A pull-out handle on a towed paint box slides in two fixed guide tubes; this is one of them. Distances are from its rear end, which is flush with the box's rear face.

The front end rests in a seat whose bottom is 494 mm away. The axis lies 9 mm above the box's floor, and the tube should rest on that floor, fixed by a 4 mm rivet from below at 475 mm. A plastic collar with a spigot 14 mm long sits in the rear end and must not pull out. A 15.5 mm plug slides inside. It carries a 6.5 mm steel ball that must lock the handle at 440 mm (in) and at 100 mm (out). Locked, the ball's top stands 9.5 mm above the axis; released, 7.75 mm.

Pulling the case up by its handle puts 100 N on each tube's lock, jerks included. Towing bends the tube with up to 5.3 N m. It must not rust. 8,000 a year.

Stock aluminium tube, 18 x 1 mm in 6063-T6, settles most of this. Its outside radius is the 9 mm from axis to floor. Its 16 mm bore gives the plug 0.25 mm a side, and clears the released ball by the same amount. Towing stresses it to about 35 MPa at a ball hole, its weakest section.

It is sawn to 494 mm, drilled and anodised, which keeps out corrosion and gives the plug a hard surface to slide on.

Two 6.2 mm holes on top receive the ball. They are smaller than the ball, so it can never pass through, and it stands 1.5 mm into them when locked. The holes are 340 mm apart, the handle's full stroke. A 4.2 mm hole underneath takes the rivet.

The collar is held without screws or glue: after it is pushed in, a bead 2 mm wide and 0.5 deep is rolled into the tube 7 mm from its end, halfway along the spigot.

The model, in CadQuery:

```python
"""Outer tube. x runs from the box's front face along the tube's axis; the rear end, the brief's datum, is at x = 500."""

import cadquery as cq

LENGTH = 500
WALL = 12
OUTER_D = 18
TUBE_WALL = 1
TUBE_SEAT = 6
TUBE_RIVET_X = 25
TUBE_RIVET_HOLE = 4.2
STROKE = 340
COLLAR_L = 14
PLUG_HEAD = 40
BALL_X = 24
LOCK_HOLE = 6.2
SLEEVE_L = 70
CRIMP = (2, 0.5)  # width and depth of the bead that is rolled into the collar's spigot
INNER_L = COLLAR_L + STROKE + SLEEVE_L
PLUG_X = LENGTH - INNER_L - PLUG_HEAD


def bead(r, z):
    """The (radius, z) corners of a crimp that is sunk from that radius, with z rising."""
    w, depth = CRIMP
    return [(r, z - w / 2), (r - depth, z - w / 2 + depth), (r - depth, z + w / 2 - depth), (r, z + w / 2)]


def tube(d, start, end, crimp):
    """A tube along x; a bead is rolled into it at crimp."""
    outer, inner = [[(r, start), *bead(r, crimp), (r, end)] for r in (d / 2, d / 2 - TUBE_WALL)]
    section = [(x, r) for r, x in outer + inner[::-1]]
    return cq.Workplane("XY").polyline(section).close().revolve(360, (0, 0, 0), (1, 0, 0))


lock_holes = (
    cq.Workplane("XY", origin=(0, 0, OUTER_D / 2))
    .pushPoints([(PLUG_X + BALL_X + x, 0) for x in (0, STROKE)])
    .circle(LOCK_HOLE / 2)
    .extrude(-3)
)
rivet_hole = (
    cq.Workplane("XY", origin=(TUBE_RIVET_X, 0, -OUTER_D / 2))
    .circle(TUBE_RIVET_HOLE / 2)
    .extrude(3)
)

result = (
    tube(OUTER_D, WALL - TUBE_SEAT, LENGTH, LENGTH - COLLAR_L / 2)
    .cut(lock_holes)
    .cut(rivet_hole)
)
```
